Between a small servo's motor pinion and its second gear runs a double gear, on a fixed, hardened 1.2 mm pin. Please design it. The datum is the pad that it stands on; heights go up from there.

- Motor pinion: 10 teeth, module 0.2, shift +0.4, axis 6.1 mm away, from −0.1 to 1.5
- Driven wheel: 41 teeth, module 0.25, shift −0.45, axis 6.6 mm away on the other side, from 1.6 to 3.3
- Round that second axis: a 2.4 mm collar up to 1.5
- Next gear on the same pin: starts at 3.8

All teeth have a 20° pressure angle. The motor stalls at 1.2 N·mm and runs at 20,500 rpm. The gear works greased, in damp air and up to 40 K above room temperature, and should be quiet. The need is 100,000 a year.

The loads are small: 1.2 × 5.1 × 0.9 = 5.5 N·mm at stall. That puts 3.7 N on the small pinion's teeth, or 3.7 / (1.7 × 0.25) × 3 = 26 MPa with a form factor of 3. Acetal carries this, runs quietly on a steel pin and lets wheel and pinion be one moulding.

The motor's centre distance gives the wheel 51 teeth. It is 1.0 mm thick and 10.4 mm across, which clears the neighbouring collar by about 0.2 mm.

The pinion has 12 teeth, with a shift of +0.35. Its root leaves 0.65 mm of acetal round the bore, enough for the mould to fill. It is 2.6 mm long, so it covers the driven wheel's whole face.

The bore is 1.24 mm, for 0.04 mm of play. The gear is 3.6 mm tall and has 0.1 mm free at each end. Each tooth is thinned by 0.025 mm, so that the mesh stays free when the acetal swells.

CAD program (CadQuery, mm):

```python
"""First gear. z = 0 is the wheel's underside, 0.1 above the pad; in the servo's heights, which Teeth takes, the pad lies at 18.1."""

from math import acos, cos, pi, radians, sin, tan
import cadquery as cq


class Teeth:
    """An involute gear: module, tooth count, profile shift, the heights of its two faces in the servo, and what is taken off each tooth."""

    def __init__(self, module, count, shift, low, high, backlash, angle=20):
        self.module = module
        self.count = count
        self.shift = shift
        self.low = low
        self.high = high
        self.backlash = backlash
        self.angle = angle

    @property
    def tip(self):
        return self.module * (self.count / 2 + self.shift + 1)

    @property
    def root(self):
        return self.module * (self.count / 2 + self.shift - 1.25)

    @property
    def width(self):
        return self.high - self.low


MOULDED = 0.025
FIRST_WHEEL = Teeth(0.2, 51, -0.4, 18.2, 19.2, MOULDED)
FIRST_PINION = Teeth(0.25, 12, 0.35, FIRST_WHEEL.high, 21.8, MOULDED)
RUN_PLAY = 0.04
PIN_D = 1.2


def toothed(gear, z=0.0):
    """The outline of a gear, with one tooth on +X."""
    pitch, pressure = gear.module * gear.count / 2, radians(gear.angle)
    base = pitch * cos(pressure)
    thickness = gear.module * (pi / 2 + 2 * gear.shift * tan(pressure)) - gear.backlash
    foot = max(base, gear.root)
    middle = 0.6 * foot + 0.4 * gear.tip

    def flank(radius, side, tooth=0):
        roll = acos(min(base / radius, 1))
        half = thickness / (2 * pitch) + tan(pressure) - pressure - tan(roll) + roll
        turn = 2 * pi * tooth / gear.count + side * half
        return radius * cos(turn), radius * sin(turn)

    outline = cq.Workplane("XY", origin=(0, 0, z)).moveTo(*flank(gear.root, -1))
    for k in range(gear.count):
        if foot > gear.root:
            outline = outline.lineTo(*flank(foot, -1, k))
        outline = (
            outline.threePointArc(flank(middle, -1, k), flank(gear.tip, -1, k))
            .threePointArc(flank(gear.tip, 0, k), flank(gear.tip, 1, k))
            .threePointArc(flank(middle, 1, k), flank(foot, 1, k))
        )
        if foot > gear.root:
            outline = outline.lineTo(*flank(gear.root, 1, k))
        outline = outline.threePointArc(flank(gear.root, 0, k + 0.5), flank(gear.root, -1, k + 1))
    return outline.close()


wheel = toothed(FIRST_WHEEL).extrude(FIRST_WHEEL.width)
pinion = toothed(FIRST_PINION, FIRST_WHEEL.width).extrude(FIRST_PINION.width)

result = wheel.union(pinion).faces(">Z").workplane(origin=(0, 0, 0)).hole(PIN_D + RUN_PLAY)
```
